- A hollow shaft on the tilting axis of a robot's wrist. It takes torque from a belt pulley to a bevel pinion while another shaft, Ø20, turns inside it at its own speed.
- Zero is the inner face of the first bearing; outward is positive.
- Bearings 35 × 62 × 14 at 0 to 14 and 39 to 53 mm, with a Ø35 seal between them.
- Bevel pinion: bore 32 mm, 10 mm key, from −31 to −1 mm, with a 1 mm shim behind it.
- Pulley: from 58 to 86 mm, on a taper bush with a 32 mm bore and 10 mm key that fills its outer 25.4 mm. The next pulley begins at 87.5 mm.
- Oil at the pinion must not pass between the two shafts; a 20 × 26 × 4 seal is available.
- Up to 70 Nm; 400 a year.

The inner shaft and the 32 mm bores leave little metal between them, so the keyseats decide the design.

- The bore is 21 mm, 0.5 mm clear of the inner shaft all round.
- Low keys need seats only 3.7 mm deep, which leaves 1.8 mm of wall. A normal key, 5 mm deep, would leave 0.5 mm.
- Each seat is 22 mm long. Between its round ends the key bears on 12 mm, and the seat's flank is 2.9 mm high, as the shaft's surface falls away from the middle. At 70 Nm the key presses with 4.4 kN over 35 mm², or 126 MPa. In 42CrMo4 the thin wall bears that, but it is the weak spot.
- The middle is Ø35 for both bearings and the seal, with a circlip groove outside the second bearing. Its step at 60.6 mm stops the taper bush.
- The outer end is flush with the pulley, 1.5 mm from the next one, so the bush alone holds the pulley there.
- A Ø26 recess, 4.5 mm deep, in the inner end takes the seal against the inner shaft.

The shaft is turned and bored, then the keyseats are milled. Between the bearings the Ø35 is induction-hardened to at least 45 HRC. Then the whole Ø35 is plunge-ground, as the spiral that turning leaves would carry oil past the seal.

Sharp edges on the Ø35 would cut the seal's lip, so those at its steps and its groove are rounded to 0.2 mm last, as grinding would sharpen them again. A lead-in cone for the lip would begin at Ø32 and leave the taper bush no step, and the groove would still lie in the lip's way. So the shaft goes through the seal under a thin fitting sleeve, 0.3 mm thick with a tapered nose. It covers the shaft from the outer end to just past the groove, and is drawn off outward before the second bearing goes on.

The part in CadQuery (millimetres):

```python
"""Idler shaft. z points outward from the apex of the bevel pinion; the inner face of the first bearing, the brief's zero, is at z = 65."""

import cadquery as cq

PRESS, BEARING_PRESS = 0.02, 0.01  # interference of gears, and of ball bearings, on their shafts

KEY_WIDTH, KEY_DEPTH = 10, 3.7  # DIN 6885-3, for hollow shafts
CIRCLIP = (33, 1.5)  # DIN 471 groove and thickness

TUBE_BORE = 21
TUBE_KEY = 22
PULLEY_WIDTH = 28
TAPER_BUSH = (57, 25.4)
BELT_X = 123  # the pulley's inner face
BUSH_X = BELT_X + PULLEY_WIDTH - TAPER_BUSH[1]
SLEEVE_END = 118
SHAFT_SEAL = (20, 26, 4)  # shaft, bore, width
BIG_HUB = 65

IDLER_START = 31
IDLER_END = BELT_X + PULLEY_WIDTH
EDGE = 0.2  # radius on the edges of the middle, at its steps and its groove; sharp ones would cut the seal's lip
LEAD = 0.5  # chamfer of the shaft's ends
SEAT_LEAD = 0.3

hub_r = (32 + PRESS) / 2
middle_r = (35 + BEARING_PRESS) / 2
bush_r = 32 / 2
bore_r = TUBE_BORE / 2
seal_r = SHAFT_SEAL[1] / 2
seal_floor = IDLER_START + SHAFT_SEAL[2] + 0.5
groove_r = CIRCLIP[0] / 2
groove_end = SLEEVE_END + CIRCLIP[1] + 0.1

IDLER_PROFILE = [
    # seal seat
    (bore_r, seal_floor),
    (seal_r, seal_floor),
    (seal_r, IDLER_START + SEAT_LEAD),
    (seal_r + SEAT_LEAD, IDLER_START),
    # gear seat
    (hub_r - LEAD, IDLER_START),
    (hub_r, IDLER_START + LEAD),
    (hub_r, BIG_HUB),
    # middle, with its circlip groove
    (middle_r, BIG_HUB),
    (middle_r, SLEEVE_END),
    (groove_r, SLEEVE_END),
    (groove_r, groove_end),
    (middle_r, groove_end),
    (middle_r, BUSH_X),
    # pulley seat
    (bush_r, BUSH_X),
    (bush_r, IDLER_END - LEAD),
    (bush_r - LEAD, IDLER_END),
    (bore_r, IDLER_END),
]

shaft = (
    cq.Workplane("XZ")
    .polyline(IDLER_PROFILE)
    .close()
    .revolve(360, (0, 0, 0), (0, 1, 0))
    .edges("%CIRCLE")
    .edges(cq.selectors.RadiusNthSelector(-1))
    .fillet(EDGE)
)

key_floor = 32 / 2 - KEY_DEPTH
keyseats = (
    cq.Workplane("YZ", origin=(key_floor, 0, 0))
    .pushPoints([(0, BIG_HUB - 15), (0, BUSH_X + 12.5)])
    .slot2D(TUBE_KEY, KEY_WIDTH, 90)
    .extrude(KEY_DEPTH + 1)
)

result = shaft.cut(keyseats)
```
